- Closes the hatch in a robot arm's plastic cover and carries the cables that enter there. Lifting it must unplug those that go on into the arm, with no hand inside.
- Datum: elbow axis, x toward the tool.
- The cover has a recess of 94.6 x 54.6 mm, 1.52 mm deep, with 10 mm corners, centred at x = 14, round an opening of 72 x 47 mm. M3 inserts lie at x = -27 and 55, y = ±19.
- A conduit gland with a 28.3 mm thread and a lock nut stands on the axis.
- A 6.3 mm cable leaves at x = 38 through a grommet for a 12 mm hole.
- The loom's plug, 46 x 42 mm, hangs 35 mm below on four M3 pillars at x = -15 and 23, y = ±17. Its socket floats by 1 mm to each side, and tapered pins draw the two into line.
- The conduit tugs at it whenever the arm swings.
- Indoors, in plain sight. 120 a year.

Gland, grommet and plug all have to leave with this one piece, so it is a flat plate with a hole for each. I cut it by laser from 1.52 mm 5052 sheet, tumble the edges and paint it like the cover.

It measures 94 x 54 mm, which leaves 0.3 mm all round in the recess. It rests on the cover 11 mm beyond the opening at each end and 3.5 mm at the sides. The four screws lie in the wide ends.

The gland's hole is 28.8 mm. The nearest pillar hole leaves 6.6 mm of metal beside it, enough to take the conduit's tug. The plug is smaller than the opening, so it follows the plate straight out. All screw holes are 3.4 mm, which lets the plate shift by only 0.2 mm to each side. The plug finds its socket by the socket's own float.

The model, in CadQuery:

```python
"""Gland plate. Stays on the loom, with the gland, the plug and the screwdriver's lead. Unscrewed and lifted, it draws the plug out through the hatch, and then the arm cover lifts off."""

import cadquery as cq

CLEAR = {2: 2.4, 3: 3.4, 4: 4.5, 5: 5.5, 6: 6.6, 8: 9}
SHEET = 1.52  # the sheet's thickness, and the recess's depth
LOOM_X = 4
PLUG_PILLARS = [(LOOM_X + u * 19, v * 17) for u in (-1, 1) for v in (-1, 1)]
DRIVER_GLAND_X = 38
HATCH_X = 14
GLAND_PLATE = (94, 54, 10)
HATCH_BOLTS = [(HATCH_X + u * 41, v * 19) for u in (-1, 1) for v in (-1, 1)]
GLAND_THREAD = 28.3

length, width, radius = GLAND_PLATE

plate = (
    cq.Workplane("XY")
    .box(length, width, SHEET, centered=(True, True, False))
    .edges("|Z")
    .fillet(radius)
    .translate((HATCH_X, 0, 0))
    .faces(">Z")
    .workplane(origin=(0, 0, SHEET))
    .pushPoints([(0, 0)])
    .hole(GLAND_THREAD + 0.5)
    .pushPoints([(DRIVER_GLAND_X, 0)])
    .hole(12)
    .pushPoints(HATCH_BOLTS + PLUG_PILLARS)
    .hole(CLEAR[3])
)

result = plate
```
